Two soft linings are screwed into the rigid shells of a prosthesis; one has to come out for washing. Each fixing point needs a captive thread on the skin side, so that one key from outside is enough. Three per device, 900 a year.

Datum: the floor of a square pocket in the shell, depths measured toward the skin.
- Pocket: 6.3 mm square, corners rounded to 0.4 mm, 1.3 mm deep; an M3 screw comes through its floor and reaches up to 2.65 mm past it.
- Lining: begins at 1.3 mm, has an 8 mm round hole, and is 1.2 mm of silicone or 2 mm of foam. The 1.2 mm is the floor of a 12.2 mm round recess in the silicone's skin side, at least 0.6 mm deep; the foam is flat.
- The lining must be gripped, not crushed: about 1 mm should remain.
- No screw end may reach the skin.
- Sweat, soap and long skin contact; the screw goes in dry and is undone often.

This is a flanged nut. Its neck is 6 mm square with the corners rounded to 8 mm: it passes the lining's round hole but cannot turn in the 6.3 mm pocket.

The neck is 2.3 mm long and stops on the pocket's floor. That leaves 2.3 - 1.3 = 1.0 mm for the lining, however hard the screw is tightened. A 12 mm flange spreads the grip and is 0.7 mm thick to stay low.

The M3 thread runs through all 3.0 mm, 0.35 mm more than the screw reaches, so its end stays inside. The flange's outer edge is chamfered.

316 suits sweat and skin. The neck is milled on the end of a round bar; the lathe then taps the piece and parts it off.

CAD program (FreeCAD, mm):

```python
"""Anchor. A flanged M3 nut: its square neck is keyed and seated in the shell, and its flange squeezes the lining and lies below its face.
Z = 0 is the flange's face on the lining, and Z points away from the skin: the pocket's floor is at Z = 2.3."""

import FreeCAD as App
import Part
from FreeCAD import Vector

hole_lead = 0.3
anchor_flange_d = 12
anchor_flange = 0.7
anchor_d = 8
anchor_flats = 6
anchor_length = 2.3


def anchor_neck():
    round_bar = Part.makeCylinder(anchor_d / 2, anchor_length)
    corner = Vector(-anchor_flats / 2, -anchor_flats / 2, 0)
    return round_bar.common(Part.makeBox(anchor_flats, anchor_flats, anchor_length, corner))


p = anchor_neck()
p = p.makeChamfer(hole_lead, [e for e in p.Edges if e.CenterOfMass.z > anchor_length - 0.01])
flange = Part.makeCylinder(anchor_flange_d / 2, anchor_flange, Vector(0, 0, -anchor_flange))
flange = flange.makeChamfer(hole_lead, [e for e in flange.Edges if e.CenterOfMass.z < -anchor_flange + 0.01])
p = p.fuse(flange).removeSplitter()
p = p.cut(Part.makeCylinder(3 / 2, anchor_flange + anchor_length + 2, Vector(0, 0, -anchor_flange - 1)))  # M3

result = p
Part.show(result)
```
